Identical sheets, stacked and bonded, form the twelve-tooth core of a servo motor's stator. This job is the single sheet.

Requirements, from the shaft axis:
- The rotor is 70.6 mm in diameter and has eight poles. The running gap must be at least 0.6 mm.
- The aluminium housing has a 125.0 mm bore and is heated to 170 °C for assembly. It must still grip the core when both are at 150 °C.
- A 4 mm pin stands in the bore, with its tip 60.5 mm from the axis, and must clock the core as it slides in.
- Each tooth carries one coil of 1.0 mm wire, laid by a needle 2 mm wide that enters through the slot's mouth.
- The field alternates at 200 Hz.
- 360,000 sheets a year.

At 360,000 a year a progressive die pays, and it keeps slots, bore and notch true to one another. M400-50A, 0.5 mm thick, is a common grade that suits 200 Hz.

The bore is 72 mm, for a 0.7 mm gap. The outside is 125.2 mm. Aluminium outgrows steel by about 11.4 millionths per kelvin, so the 0.2 mm of interference is used up only near 160 °C. At 170 °C the housing alone opens by about 0.4 mm, and the cold core drops in. At 150 °C only about 0.015 mm of interference is left, less than the usual tolerance of such a bore. So 0.2 mm must be the least interference, not the mean: the drawings must allow no bore above 125.00 mm and no sheet below 125.20 mm. Tolerances may raise it to 0.3 mm, which still leaves the core about 0.1 mm of play in the hot housing.

Teeth are 10 mm wide. Each one's flux splits two ways behind it, so the ring needs at least 5 mm there; it has 5.7 mm at its thinnest, behind a slot. The slot mouth is 3 mm, which passes the needle.

The pin's notch is 4.2 mm wide and ends 60.3 mm from the axis. It sits behind a tooth, where the slots don't thin the ring.

The model, in build123d:

```python
"""Lamination."""

import math
from build123d import *

STATOR_D = 125
STATOR_BORE = 72
SHEET = 0.5
SLOTS = 12
SHRINK_FIT = 0.2  # the cold stack goes into a housing at 170 C; warm together, they grip up to 160 C
TOOTH_W, TOOTH_NECK, TOOTH_ROOT, MOUTH_W, MOUTH_R = 10, 38.5, 55, 3, 37.2
PIN_NOTCH = (4.2, 2.2)
LINER_R = 0.5
CUT = Mode.SUBTRACT


def tiles(spots, length, width, radius):
    with BuildSketch() as sketch:
        with Locations(*spots):
            RectangleRounded(length, width, radius)
    return sketch.sketch


def on_tooth(radial, sideways):
    """A point beside a tooth, seen from the slot that lies along x."""
    half = math.radians(180 / SLOTS)
    return radial * math.cos(half) + sideways * math.sin(half), radial * math.sin(half) - sideways * math.cos(half)


def slot_corners():
    side = [(STATOR_BORE / 2 - 2, MOUTH_W / 2), (MOUTH_R, MOUTH_W / 2), on_tooth(TOOTH_NECK, TOOTH_W / 2), on_tooth(TOOTH_ROOT, TOOTH_W / 2)]
    return [*[(x, -y) for x, y in side], (TOOTH_ROOT / math.cos(math.pi / SLOTS), 0), *side[::-1]]


def slotted_ring(outer, bore):
    with BuildSketch() as slot:
        Polygon(*slot_corners(), align=None)
        fillet(slot.vertices(), LINER_R)
    with BuildSketch() as ring:
        Circle(outer / 2)
        Circle(bore / 2, mode=CUT)
        with PolarLocations(0, SLOTS, 180 / SLOTS):
            add(slot.sketch, mode=CUT)
    return ring.sketch


with BuildPart() as lamination:
    extrude(slotted_ring(STATOR_D + SHRINK_FIT, STATOR_BORE), amount=SHEET)
    extrude(tiles([(0, STATOR_D / 2)], PIN_NOTCH[0], 2 * PIN_NOTCH[1], 0.3), amount=SHEET, mode=CUT)

result = lamination.part
```
